Two folding blades of a drone's propeller swing on a hub, which bolts to the motor. A second plate above the blades shares their pull.

From the motor's axis and top face, with x through the blade pivots:
- The motor has a centring head 11 mm across and 4 mm high, and M4 threads at y = ±10.
- Pivots at x = ±21. Each is an M5 screw from above, through the plate and the blade's bush. The motor has 9 mm holes underneath, so the tips may stand out a little.
- Blade roots are round, 21 mm across and 6.5 mm thick, on 0.5 mm washers.
- Blades must fold at least 85 degrees to either side, then stop.
- Each blade pulls outward with 2 kN at 5,600 rpm.

Numbers: 3,600 a year. Balance matters.

The blades pull against each other, so the hub is mainly a tie between two eyes. Even if it carried all 2 kN without the plate's help, the section through an M5 hole, 16 x 8 mm, would see 16 MPa of tension. The blade pulls 7.75 mm above the hub's middle, and these 15.5 N m would add 91 MPa of bending. The sum, 107 MPa, is less than half of the 240 MPa that 6061-T6 bears before it yields. Thread length sets the 8 mm thickness instead: it gives M5 1.6 diameters.

It is milled from 6061 bar. In plan it is a 34 mm disc for the motor screws, joined by straight tangents to two eyes of 10.5 mm radius, the same as the blade roots. The shape is symmetrical, for balance. An 11 mm bore centres it.

A pad, 19 x 32 mm and 2.5 mm high, stands between the roots. It clears them by 1 mm while they turn. A folding blade's flank meets its rounded corner at about 95 degrees. The pad stands 2 mm up the root's side, above the washer, and it also seats the M4 heads.

The part in FreeCAD (millimetres):

```python
"""Hub."""

import math
import FreeCAD as App
import Part
from FreeCAD import Vector

PILOT_D = 11
HUB_T = 8
HUB_R = 17
HUB_PAD = (19, 32, 6, 2.5)
HUB_SCREW_Y = 10
HUB_SCREWS = ((0, HUB_SCREW_Y), (0, -HUB_SCREW_Y))
BLADE = ((9, 10.5, -10.5, 0, 0, 6.5, 6.5), (17, 11.2, -11.7, 0.5, -0.1, 6.4, 6.1), (26, 12.6, -17.5, 2.8, -2.8, 6.2, 4.2), (36, 15, -28, 5.7, -7.9, 5.5, 1.6),
         (47, 17.5, -36, 7.5, -11, 4.8, 0.9), (60, 18, -38, 8.2, -11.5, 4.3, 0.8), (78, 18, -37, 8.2, -9.3, 4.1, 0.8), (102, 17, -34, 8, -5.5, 3.9, 0.8),
         (132, 15.5, -30, 8, -2, 3.6, 0.8), (165, 14, -27, 8.3, 0.8, 3.3, 0.8), (198, 12.5, -24, 9, 3.5, 2.9, 0.8), (228, 11, -21, 9.7, 5.5, 2.6, 0.8),
         (252, 10, -19, 10.3, 7, 2.4, 0.8), (269, 9.5, -17.5, 10.5, 7.8, 2.2, 0.8), (280, 9, -17, 10.2, 7.5, 2.2, 0.9), (286, 5, -17, 8.5, 5.5, 2.5, 1.2),
         (291, -3, -16.5, 3.5, 1, 2.8, 1.7), (296, -9, -15, -4, -5, 2.8, 2.1))
ROOT_R = BLADE[0][1]
PIVOT_R = 21
PIVOTS = ((PIVOT_R, 0), (-PIVOT_R, 0))


def sin(a):
    return math.sin(math.radians(a))


def cos(a):
    return math.cos(math.radians(a))


def hub_outline():
    """Two pivot eyes, and straight sides that touch a middle circle."""
    r = HUB_R
    a = math.degrees(math.acos((r - ROOT_R) / PIVOT_R))
    ex, ey = PIVOT_R + ROOT_R * cos(a), ROOT_R * sin(a)
    mx, my = r * cos(a), r * sin(a)
    end = PIVOT_R + ROOT_R
    curves = [
        Part.Arc(Vector(ex, -ey, 0), Vector(end, 0, 0), Vector(ex, ey, 0)),
        Part.LineSegment(Vector(ex, ey, 0), Vector(mx, my, 0)),
        Part.Arc(Vector(mx, my, 0), Vector(0, r, 0), Vector(-mx, my, 0)),
        Part.LineSegment(Vector(-mx, my, 0), Vector(-ex, ey, 0)),
        Part.Arc(Vector(-ex, ey, 0), Vector(-end, 0, 0), Vector(-ex, -ey, 0)),
        Part.LineSegment(Vector(-ex, -ey, 0), Vector(-mx, -my, 0)),
        Part.Arc(Vector(-mx, -my, 0), Vector(0, -r, 0), Vector(mx, -my, 0)),
        Part.LineSegment(Vector(mx, -my, 0), Vector(ex, -ey, 0)),
    ]
    return Part.Face(Part.Wire([c.toShape() for c in curves]))


hub = hub_outline().extrude(Vector(0, 0, HUB_T))

# the pad that ends the blades' fold
pad_x, pad_y, pad_r, pad_t = HUB_PAD
pad = Part.makeBox(pad_x, pad_y, pad_t, Vector(-pad_x / 2, -pad_y / 2, HUB_T))
pad = pad.makeFillet(pad_r, [e for e in pad.Edges if e.BoundBox.ZLength > pad_t / 2])
hub = hub.fuse(pad).removeSplitter()

holes = []
for places, d in ((PIVOTS, 5), (HUB_SCREWS, 4.5), ([(0, 0)], PILOT_D)):
    for x, y in places:
        holes.append(Part.makeCylinder(d / 2, HUB_T + pad_t + 2, Vector(x, y, -1)))
hub = hub.cut(holes)

result = hub
Part.show(result)
```
